Two halves, welded together on the middle plane, form a robot's column, 356 mm deep, 254 mm wide and 2,417.5 mm high, with 238.1 mm wide stiffening frames inside; this is the half with the rack, and 150 are needed a year. From its lower end and the middle plane, the back has an opening for a motor, 145 x 430 mm in the whole column and centred 256 mm up, with a cover's M6 screws 55.5 mm out and 225 mm above and below that centre; on the front, through 13 mm pads welded on later, come 29 M8 rail screws 88 mm out, from 88 mm up at 80 mm pitch, and 16 M8 rack screws 41 mm out, from 216 mm up at 127.2 mm pitch. An arm reaching 1.9 m bends the column with 5 kN m and twists it with up to 3.15 kN m.

The frames inside leave 7.94 mm a side for the wall, which is a stock plate. S235 of that thickness is laser-cut flat, with its half of the motor opening, and folded twice into a channel. That needs no pattern, and the open side lets the frames in before the column is closed.

The closed box sees about 5 MPa in bending, or 8 MPa beside the motor opening, and 3.15 kN m / (2 x 85,600 x 7.94 mm³) = 2.3 MPa in twist. Beside the opening the box isn't closed, and its two side walls take the twist as a pair, bending over the opening's 430 mm: 3.15 kN m / 246 mm x 215 mm / (7.94 x 356² / 6 mm³) = 16 MPa. With the 8 MPa that is about a tenth of the yield of S235. Stiffness is what the wall is for: over 2 m of height the bending lowers the arm's end by a little over 0.5 mm.

- The inner bend radius is 16 mm, twice the thickness, so the plate folds without cracking.
- The cover's M6 holes are tapped straight into the wall, with about eight turns.
- The 45 rail and rack holes are tapped through pad and wall in one go after welding. The threads then line up, and no screw can bottom.

CAD program (OpenSCAD, mm):

```openscad
// Column far half.

$fn = 96;

PLATE = 4.76;
FACED = 17;  // thick plate, once it is faced
HEIGHT = 2924.5;

// An RV cycloidal reducer. Its flange lies on z = 0, and its output faces up.
RV320_FLANGE = 35;
RV320_UPPER = 40;
RV320_FACE = RV320_FLANGE + RV320_UPPER + 10;

TUBE_H = 76.2;
DECK_TOP = TUBE_H + FACED;
SEAT_H = 200;
A1_Z = DECK_TOP + SEAT_H;
TABLE_Z = A1_Z + RV320_FACE;
TABLE_H = 107;
COLUMN_FRONT = -164;
COLUMN_D = 356;
COLUMN_W = 254;
COLUMN_WALL = 7.94;
COLUMN_R = 16;
COLUMN_BACK = COLUMN_FRONT + COLUMN_D;
FOOT_Z = TABLE_Z + TABLE_H;
COLUMN_Z = FOOT_Z + FACED;
COLUMN_L = HEIGHT - PLATE - COLUMN_Z;

// the motor comes out here; the cover lies between the welds of two gussets on the column's back
SERVICE_Z = 758;
SERVICE_WINDOW = [145, 430];
SERVICE_COVER = [155, 474];

RAIL_X = 88;
RAIL_Z = 570;
RAIL_L = 2280;
RAIL_PITCH = 80;
LIFT_MODULE = 3;
LIFT_TEETH = 20;
LIFT_X = 6;
LIFT_Z = 1955;
RACK = 29;
RACK_TEETH = 216;
RACK_HOLE = 9;
RACK_L = RACK_TEETH * PI * LIFT_MODULE;
RACK_BACK = LIFT_X - LIFT_MODULE * LIFT_TEETH / 2 - (RACK - LIFT_MODULE);
RACK_Z = LIFT_Z - 138 * PI * LIFT_MODULE;

RAIL_BOLT_Y = [for (k = [0 : floor(RAIL_L / RAIL_PITCH)]) 20 + RAIL_PITCH * k];
RACK_BOLT_Y = [for (k = [0 : 15]) RACK_L * (k + 0.5) / 16];

// Holes as [y, z], with z from the column's foot.
SERVICE_BOLTS = [for (s = [-1, 1])
    [(SERVICE_COVER[0] - 44) / 2, SERVICE_Z - COLUMN_Z + s * (SERVICE_COVER[1] - 24) / 2]];

// Behind the pads. The holes of the rail and rack screws are drilled and tapped
// through pad and wall in one go, on the welded column.
PAD_HOLES = concat(
    [for (y = RAIL_BOLT_Y) [RAIL_X, RAIL_Z + y - COLUMN_Z]],
    [for (y = RACK_BOLT_Y) [-RACK_BACK - RACK_HOLE, RACK_Z + y - COLUMN_Z]]
);

eps = 1;

module oblong(w, h, r) {
    offset(r = r) square([w - 2 * r, h - 2 * r], center = true);
}

// The section of the bent sheet: the half of a rounded tube on the +y side.
module folded() {
    intersection() {
        translate([COLUMN_FRONT + COLUMN_D / 2, 0])
            difference() {
                oblong(COLUMN_D, COLUMN_W, COLUMN_R + COLUMN_WALL);
                oblong(COLUMN_D - 2 * COLUMN_WALL, COLUMN_W - 2 * COLUMN_WALL, COLUMN_R);
            }
        translate([COLUMN_FRONT - eps, 0])
            square([COLUMN_D + 2 * eps, COLUMN_W]);
    }
}

// Holes of diameter d through the wall that begins at x.
module drill(d, x, at) {
    for (p = at)
        translate([x - eps, p[0], p[1]])
            rotate([0, 90, 0])
                cylinder(d = d, h = COLUMN_WALL + 2 * eps);
}

difference() {
    linear_extrude(COLUMN_L) folded();

    translate([COLUMN_BACK - COLUMN_WALL - eps, 0, SERVICE_Z - COLUMN_Z])
        rotate([90, 0, 90])
            linear_extrude(COLUMN_WALL + 2 * eps)
                oblong(SERVICE_WINDOW[0], SERVICE_WINDOW[1], 20);

    drill(6, COLUMN_BACK - COLUMN_WALL, SERVICE_BOLTS);
    drill(8, COLUMN_FRONT, PAD_HOLES);
}
```
